First gear of a toy car's drive, fixed on the motor's shaft and turning a crown gear at a right angle to it.
- Shaft: 2 mm steel, knurled. Its end lies 6.7 mm from the crown gear's axis, and the motor's nose begins at 14.6 mm.
- Crown gear: acetal, 36 teeth, module 0.5, 20° pressure angle, lying between 8.7 and 9.7 mm from its axis. Its tooth tips pass 1.97 mm from the shaft's centre line, and the floor between its teeth lies at 3.1 mm. It floats endwise, up to 0.15 mm toward the shaft and 0.1 mm away from it; tooth force pushes it away.
- Ratio: 4:1.
- Speed: 7,200 rpm at rated load, about 10,300 rpm free.
- Torque: 1.5 mN·m when the motor stalls, without slipping on the shaft.
- Quiet enough for a classroom; greased once, at assembly.
- 20,000 a year.

A 4:1 ratio against 36 teeth means nine teeth. So few would be badly undercut at 20°, so I shift the profile outward by 0.45 of the module, which thickens the roots. The tips reach 2.89 mm and clear the crown gear's floor by 0.2 mm. The root radius is about 1.78 mm, which clears the crown's tips by the same amount. With the crown gear floated fully toward the shaft, about 0.05 mm is left at both places, so they still clear.

I mould it in acetal, which is tough and slippery and fills such small teeth well. The crown gear is acetal too, and that pair squeaks and wears if it runs dry, so the grease at assembly must not be left out. The load is small: 1.5 mN·m at a 2.25 mm pitch radius is 0.67 N.

The 1.95 mm bore presses onto the knurled 2 mm shaft and leaves 0.8 mm of wall under the teeth. Both mouths have a 0.2 mm lead-in. At 4.5 mm long the gear spans 6.7 to 11.2 mm from the crown's axis, so it covers the whole tooth ring and stays 3.4 mm off the motor's nose.

CAD program (build123d, mm):

```python
"""Pinion. z = 0 is its motor end, 11.2 mm from the crown gear's axis; z runs toward that axis."""

import math
from build123d import *

GEAR_GRIP = 1.95
MODULE = 0.5
PRESSURE_ANGLE = 20
DEDENDUM = 1.4
BACKLASH = 0.06
ROOT_FILLET = 0.15
PINION = dict(teeth=9, shift=0.45, tip=2.89)
PINION_LENGTH = 4.5


def polar(radius, angle):
    return radius * math.cos(angle), radius * math.sin(angle)


def turned(profile):
    """The closed (r, z) profile revolved about z."""
    with BuildPart() as part:
        with BuildSketch(Plane.XZ):
            with BuildLine():
                Polyline(*profile, close=True)
            make_face()
        revolve(axis=Axis.Z)
    return part.part


def bore(d, z0, z1, lead=0.3):
    """A through bore with a lead-in at both mouths."""
    return turned([(0, z0), (d / 2 + lead, z0), (d / 2, z0 + lead), (d / 2, z1 - lead), (d / 2 + lead, z1), (0, z1)])


def half_tooth(radius, teeth, shift):
    """Half the angle that an involute tooth spans at this radius."""
    alpha, pitch_r = math.radians(PRESSURE_ANGLE), MODULE * teeth / 2
    thick = MODULE * (math.pi / 2 + 2 * shift * math.tan(alpha)) - BACKLASH
    there = math.acos(min(pitch_r * math.cos(alpha) / radius, 1))
    return thick / (2 * pitch_r) + math.tan(alpha) - alpha - math.tan(there) + there


def spur(teeth, shift, tip):
    """An involute gear with one tooth on +x."""
    root = MODULE * (teeth / 2 - DEDENDUM + shift)
    start = max(root + ROOT_FILLET, MODULE * teeth / 2 * math.cos(math.radians(PRESSURE_ANGLE)))
    radii = [start + (tip - start) * (k / 4) ** 1.5 for k in range(5)]
    flank = [(r, half_tooth(r, teeth, shift)) for r in radii]
    foot, toe, step = flank[0][1], ROOT_FILLET / root, 2 * math.pi / teeth
    with BuildSketch() as gear:
        with BuildLine():
            for k in range(teeth):
                middle = k * step
                for side in (-1, 1):
                    Spline([polar(r, middle + side * a) for r, a in flank])
                    if start > root + ROOT_FILLET:
                        Line(polar(root + ROOT_FILLET, middle + side * foot), polar(start, middle + side * foot))
                    ThreePointArc([polar(root + ROOT_FILLET * up, middle + side * (foot + toe * out)) for up, out in ((1, 0), (0.3, 0.3), (0, 1))])
                ThreePointArc([polar(tip, middle + side * flank[-1][1]) for side in (-1, 0, 1)])
                ThreePointArc([polar(root, middle + a) for a in (foot + toe, step / 2, step - foot - toe)])
        make_face()
    return gear.sketch


with BuildPart() as pinion:
    extrude(spur(**PINION), amount=PINION_LENGTH)
    add(bore(GEAR_GRIP, 0, PINION_LENGTH, 0.2), mode=Mode.SUBTRACT)

result = pinion.part
```
